We need the last segment of a prosthetic finger, 300 a year. Origin at its joint; X to the tip, Z to the back, Y across, mm. The tip is at X 24.

- The segment behind ends in a round tongue, radius 4.4, Y ±4.5. Its back reaches X 3 when the finger is straight, and its flanks are cut back to radius 5.95 round the joint.
- A 4.96 post runs through the joint; its 11.5 heads sit outside Y ±6.05.
- A link 1.5 thick moves this segment through a 1.5 pin at (3, -6.6).
- A spring of 0.6 wire straightens it. Its leg runs from (1.6, 2.7) to (6.3, -0.1) and pushes up.

Loads: 66 N upward at the tip, 200 N sideways at X 19.5. It knocks against tools, gets wet, must not hold water, and should look good. Mass here counts most.

Knocks, wet and a good look suit polished, hardened 420 stainless. Steel is heavy at the end of a finger, so the tip must be hollow. Investment casting round a ceramic core gives a closed tip with 1.2 mm walls, which milling can't reach. Under the hollow's front end, where the pad curves up, the wall thins to about 0.9 mm.

Two round cheeks, Y 4.7 to 6.0, straddle the tongue with 0.2 mm a side and have the same 11.5 mm diameter as the post's heads. The bore is 5 mm. Sideways, 200 x 19.5 = 3.9 N m bears on cheeks about 10.7 mm apart, some 365 N each.

Below, a lug 5 mm wide with a 1.9 mm slot takes the link, and the floor above it is left thick. Inside, a 1.2 mm ledge crosses the hollow just above the spring's leg, which lifts it. A 1.6 mm hole under the tip, at X 17.4, drains the hollow when the finger is level and gives the core a second opening. But the hollow runs on to X 21.6, so with this hole alone the last 3.4 mm hold water when the hand hangs down, about 0.1 ml. A second 1.6 mm hole underneath, at X 21, therefore drains that end; it reaches 0.2 mm past the hollow's end, so no step holds water back. The back carries a nail, 9 by 7 mm, raised by 0.35 mm.

CAD program (build123d, mm):

```python
"""Distal long."""

import math
from collections import namedtuple
from functools import cache
from build123d import *

DISTAL_SHORT, DISTAL_LONG = 21, 24
WALL, CAST_PLAY, LEAD_IN = 1.2, 0.2, 0.3
PIN_D = 1.5
PIN_PLAY = 0.1
PIN_HOLE = PIN_D + PIN_PLAY
LINK_T = 1.5
SLOT_Y = LINK_T / 2 + CAST_PLAY
LUG_Y = 2.5
LUG_R = 1.9
DISTAL_LUG = (3, -6.6)
Pivot = namedtuple("Pivot", "tongue_r tongue_y fork_y rear_leg front_leg")
DIP = Pivot(4.4, 4.5, 6, 50, 30)
SEAM_X = 3  # the backs of two segments abut here when the finger is straight
CAP_D = 11.5
BORE_D = 5
SPRING_R = 3.1
SPRING_WIRE = 0.6
SPRING_LEG = 5.5
DISTAL_ROWS = [(SEAM_X, 5.8, -4.8, 5, 3.8, 3.4), (8, 5.3, -4.5, 4.3, 3.4, 3), (13, 5.1, -4.5, 4.1, 3.4, 2.8)]
TIP_ROWS = [(-5.5, 5, -4.4, 4.1, 3.4, 2.7), (-2.2, 4.4, -2.9, 4.1, 3.4, 2.6), (0, 3.1, 0.5, 3.9, 3.2, 2.4)]  # x from the tip
HOLLOW_END = (-2.4, 4.4, -3.05, 4.1, 3.4, 2.6)
NAIL_L, NAIL_W, NAIL_PROUD = 9, 7, 0.35
DRAIN_D, DRAIN_XS = 1.6, (-6.6, -3)  # let water out of the hollow tip when the finger is level, and when it hangs down
LOW = (Align.CENTER, Align.CENTER, Align.MIN)
HIGH = (Align.CENTER, Align.CENTER, Align.MAX)


def polar(r, angle, start=(0, 0)):
    return start[0] + r * math.cos(math.radians(angle)), start[1] + r * math.sin(math.radians(angle))


def heading(a, b):
    return math.degrees(math.atan2(b[1] - a[1], b[0] - a[0]))


def leg(slope, way, offset=0.0, length=SPRING_LEG):
    """Root and tip of a return spring's leg, which leaves the top of the coil forward (way 1) or back (-1) and slopes down."""
    root = polar(SPRING_R + offset, 90 - way * slope)
    return root, polar(length, 90 - way * (90 + slope), root)


def outline(*points):
    with BuildSketch() as sketch:
        Polygon(*points, align=None)
    return sketch.sketch


def block(x0, x1, z0, z1):
    with BuildSketch() as sketch:
        with Locations(((x0 + x1) / 2, (z0 + z1) / 2)):
            Rectangle(abs(x1 - x0), abs(z1 - z0))
    return sketch.sketch


def disc(r, at=(0, 0)):
    with BuildSketch() as sketch:
        with Locations(at):
            Circle(r)
    return sketch.sketch


def drop(a, ra, b, rb):
    """Two circles joined by their tangents."""
    way, lean = heading(a, b), math.degrees(math.acos((ra - rb) / math.dist(a, b)))
    with BuildSketch() as sketch:
        with BuildLine():
            ThreePointArc(polar(ra, way + lean, a), polar(-ra, way, a), polar(ra, way - lean, a))
            ThreePointArc(polar(rb, way + lean, b), polar(rb, way, b), polar(rb, way - lean, b))
            for angle in (way + lean, way - lean):
                Line(polar(ra, angle, a), polar(rb, angle, b))
        make_face()
    return sketch.sketch


def between(sketch, y0, y1, mode=Mode.ADD):
    """Extrudes a side view from y0 to y1."""
    extrude(Plane.XZ.offset(-y0) * sketch, amount=y1 - y0, dir=(0, 1, 0), mode=mode)


def across(sketch, y, mode=Mode.ADD):
    """Extrudes a side view to y on both sides of the middle plane."""
    between(sketch, -y, y, mode)


def wheel(r, at, y0, y1):
    """A disc from y0 to y1, with a lead-in on both edges."""
    with BuildPart() as part:
        between(disc(r, at), y0, y1)
        chamfer(part.edges().filter_by(GeomType.CIRCLE), LEAD_IN)
    return part.part


CrossHole = namedtuple("CrossHole", "d at mouth")  # mouth: y of the countersunk end


def cross_holes(holes):
    for d, at, mouth in holes:
        with Locations(Plane((at[0], mouth, at[1]), z_dir=(0, mouth, 0))):
            Cylinder(d / 2, 2 * abs(mouth) + 2, align=HIGH, mode=Mode.SUBTRACT)
            with Locations((0, 0, -LEAD_IN)):
                Cone(d / 2, d / 2 + 2 * LEAD_IN, 2 * LEAD_IN, align=LOW, mode=Mode.SUBTRACT)


def ring_through(points):
    return Wire([Edge.make_spline(points, periodic=True, parameters=list(range(len(points) + 1)))])


def body(rows, wall=0.0):
    """A smooth solid along X through rows; with wall, the room inside it."""
    rings = []
    for x, half, under, back, *fullness in rows:
        points = []
        for k in range(24):
            c, s = polar(1, 15 * k - 82.5)
            n = fullness[s < 0]
            r = (abs(c) ** n + abs(s) ** n) ** (-1 / n)
            z = (back - wall if s > 0 else -under - wall) * r * s if under < -3 else (back + under + (back - under) * r * s) / 2
            points.append(Vector(x, (half - wall) * r * c, z))
        rings.append(ring_through(points))
    return Solid.make_loft(rings)


def ledge(slope, way):
    """Side view of the bar that the end of a return spring's leg lifts."""
    corners = ((0, 4.5), (0, SPRING_LEG + 0.6), (WALL, SPRING_LEG + 0.6), (WALL, 4.5))
    return outline(*[leg(slope, way, SPRING_WIRE / 2 + up, length)[1] for up, length in corners][::way])


def fork(pivot, lug, lug_r, root):
    """Adds the round cheeks of a fork, and the lug for its link under it."""
    for side in (-1, 1):
        add(wheel(CAP_D / 2, (0, 0), *sorted((side * (pivot.tongue_y + CAST_PLAY), side * pivot.fork_y))))
    across(drop(root, lug_r + 1, lug, lug_r), LUG_Y)


def distal_rows(length):
    return [*DISTAL_ROWS, *[(length + x, *rest) for x, *rest in TIP_ROWS]]


@cache
def distal_blank(length):
    tip = body(distal_rows(length))
    with BuildPart() as nail:
        with BuildSketch(Plane.XY.offset(2.6)):
            with Locations((length - 0.4 - NAIL_L / 2, 0)):
                RectangleRounded(NAIL_L, NAIL_W, 2.8)
        extrude(amount=3)
        add(Pos(0, 0, NAIL_PROUD) * tip, mode=Mode.INTERSECT)
    with BuildPart() as part:
        add(tip)
        add(nail.part)
        fork(DIP, DISTAL_LUG, LUG_R, (7, -3))
    return part.part


@cache
def distal_room(length):
    with BuildPart() as room:
        # Hollow to the tip, crossed by a ledge for the return spring's leg; its floor is thick over the lug
        add(body([*distal_rows(length)[:-2], (length + HOLLOW_END[0], *HOLLOW_END[1:])], WALL))
        across(block(0, length, -9, 9) - block(0, 7.5, -9, -2.6) - ledge(DIP.front_leg, 1), DIP.tongue_y - 0.2, Mode.INTERSECT)
        across(disc(DIP.tongue_r + 0.25), DIP.tongue_y + CAST_PLAY)
        across(outline((0, -3), (DISTAL_LUG[0] + 2.1, -4.8), (11, -4.8), (11, -10), (0, -10)), SLOT_Y)
    return room.part


DISTAL_HOLES = [CrossHole(BORE_D, (0, 0), -DIP.fork_y), CrossHole(PIN_HOLE, DISTAL_LUG, LUG_Y)]


def make_distal(length):
    with BuildPart() as part:
        add(distal_blank(length))
        add(distal_room(length), mode=Mode.SUBTRACT)
        cross_holes(DISTAL_HOLES)
        with Locations(*[(length + x, 0, 0) for x in DRAIN_XS]):
            Cylinder(DRAIN_D / 2, 6, align=HIGH, mode=Mode.SUBTRACT)
    return part.part


result = [make_distal(length) for length in (DISTAL_SHORT, DISTAL_LONG) if length == DISTAL_LONG][0]
```
